A robot's thumb needs two joints at its base that turn at right angles: one swings it across the palm, the next curls it. This link lies between them. Datum: the swing pin's axis, along y; the thumb points to −z; mm.

- Palm: two lugs 7.5 apart with a 2 mm pin at z 0; with the thumb swung out they reach to z −6. The link swings 110 degrees, turned by a pair of cords at 5 mm radius that end on it.
- Thumb: its first phalanx has a blade 4.4 wide and turns on a 2 mm knurled pin along x at z −19.
- Two curl cords cross the swing joint in the plane of the swing and leave in the plane of the curl. The 0.6 mm lead of the thumb's touch pad goes with them.
- Two crossed cords for the next joint start from fixed drums here, 4 mm cord radius.
- Cord: 0.5 thick, 84 N at most.
- Thickness: no more than 14.
- 20 a year, for left and right hands.

Two hinges at right angles, only 19 mm apart, with cords turning a quarter between them, would take many set-ups to mill. I sinter the link in PA12, on a section 13 mm square.

The upper end is a tongue 7 wide, with 0.25 mm to each lug. A 1.6 mm groove in it holds a 9.5 mm drum, which puts the swing cords at 5 mm radius; they are knotted in a 1 mm hole. At 84 N they give 0.42 N m. The end is round and has no heel, so nothing on it blocks the 110 degrees.

The hole of the swing cords comes out at z −5 under the lugs, where a knot about 1.5 mm thick would meet a gap of 0.25, which is 1.25 too little. So it has a pocket 2.4 mm wide and 1.5 deep in each side of the tongue; each cord goes out through its own side, and its knot lies sunk there. The hole is no wider than 1 mm, because three strands of the cord pack into 1.08 and a knot could be drawn through a wider one. The pocket's floor is 1.2 thick above the hole's middle and 0.7 below it, where a slot for the curl cords begins. At 84 N a knot shears it at 19 MPa; sintered PA12 bears about 25.

Below, two slots of 9.6 × 2.6 cross each other. The curl cords enter along one and leave along the other.

The lower end is a fork turned by 90 degrees, with a 7.5 mm slot. Bosses inside leave 4.9 for the blade and serve as the fixed drums. The crossed cords are knotted in 1.2 mm holes above them, through which their knots could be drawn; before the link is made, these holes have to be narrowed to 1 mm too. The swing pin turns freely in 2.3 mm; the curl pin is gripped in 1.95.

CAD program (build123d, mm):

```python
"""Thumb root."""

from build123d import *

def both(v):
    return (v, -v)


PRINT_PLAY = 0.3
CORD_D = 0.5
FINGER_R = 6.5
TONGUE_W = 7
FINGER_PIN = 2
DRUM_R, SHARES = 5, (0.8, 0.625)  # the drum in each tongue; the drums in the forks at knuckle and middle joint, as shares of it
BLADE_W = 4.4
GROOVE_W = 1.6
THUMB_BASE_L = 19
X = Vector(1, 0, 0)
Y = Vector(0, 1, 0)
Z = Vector(0, 0, 1)
CUT, KEEP = Mode.SUBTRACT, Mode.INTERSECT
SIDES = (1, -1)


def slab(xs, ys, zs, mode=Mode.ADD):
    """A block between those coordinates."""
    low, high = [min(v) for v in (xs, ys, zs)], [max(v) for v in (xs, ys, zs)]
    add(Solid.make_box(*(b - a for a, b in zip(low, high)), Plane(origin=low)), mode=mode)


def peg(at, way, d, length, mode=Mode.ADD):
    add(Solid.make_cylinder(d / 2, length, Plane(origin=at, z_dir=way)), mode=mode)


def finger_tongue(width=BLADE_W):
    """Narrows the upper end to a tongue, with the drum by which two cords turn it."""
    for s in SIDES:
        slab(both(10), (s * width / 2, s * 10), (-FINGER_R - 0.4, 10), CUT)
    if width == BLADE_W:  # a heel, which stops the joint just past straight
        slab((0, FINGER_R), both(width / 2), (0, FINGER_R))
    slab(both(10), both(GROOVE_W / 2), (-FINGER_R - 0.4, 10), CUT)
    peg((0, -GROOVE_W / 2, 0), Y, 2 * DRUM_R - CORD_D, GROOVE_W)
    peg((0, -10, 0), Y, FINGER_PIN + PRINT_PLAY, 20, CUT)
    peg((0, -10, -DRUM_R), Y, 1, 20, CUT)  # the cords are knotted here; a wider hole could let the knots through


def finger_fork(z, share=0, way=Y):
    """Its cheeks carry the fixed drums from which crossed cords turn the next joint but one."""
    at, r = Vector(0, 0, z), DRUM_R * (share or SHARES[1])
    slab(*(both(10), both(TONGUE_W / 2 + 0.25))[::1 if way == Y else -1], (z + FINGER_R + 0.4, z - 10), CUT)
    for s in SIDES:
        peg(at + way * s * (BLADE_W / 2 + 0.25), way * s, 2 * r - CORD_D, (TONGUE_W - BLADE_W) / 2 + 0.5)
    if share:
        peg(at + Z * (r + 0.5) - way * 10, way, 1.2, 20, CUT)
    peg(at - way * 10, way, FINGER_PIN - 0.05, 20, CUT)


with BuildPart() as root:
    with BuildSketch(Plane.XY.offset(FINGER_R + 1)):
        RectangleRounded(2 * FINGER_R, 2 * FINGER_R, 3.2)
    extrude(amount=-THUMB_BASE_L - 2 * FINGER_R - 2)
    for plane, centre, end in ((Plane.XZ, -40, 0), (Plane.YZ, 20, -THUMB_BASE_L)):
        with BuildSketch(plane):
            SlotCenterPoint((0, centre), (0, end), 2 * FINGER_R)
        extrude(amount=10, both=True, mode=KEEP)
    slab(both(4.8), both(1.3), (-5, -THUMB_BASE_L), CUT)
    slab(both(1.3), both(4.8), (-FINGER_R - 0.4, -THUMB_BASE_L), CUT)
    finger_tongue(TONGUE_W)
    for s in SIDES:  # pockets, 1.5 deep, in which the swing cords' knots lie clear of the palm's lugs
        peg((0, s * (TONGUE_W / 2 - 1.5), -DRUM_R), Y * s, 2.4, 3, CUT)
    finger_fork(-THUMB_BASE_L, SHARES[0], X)

result = root.part
```
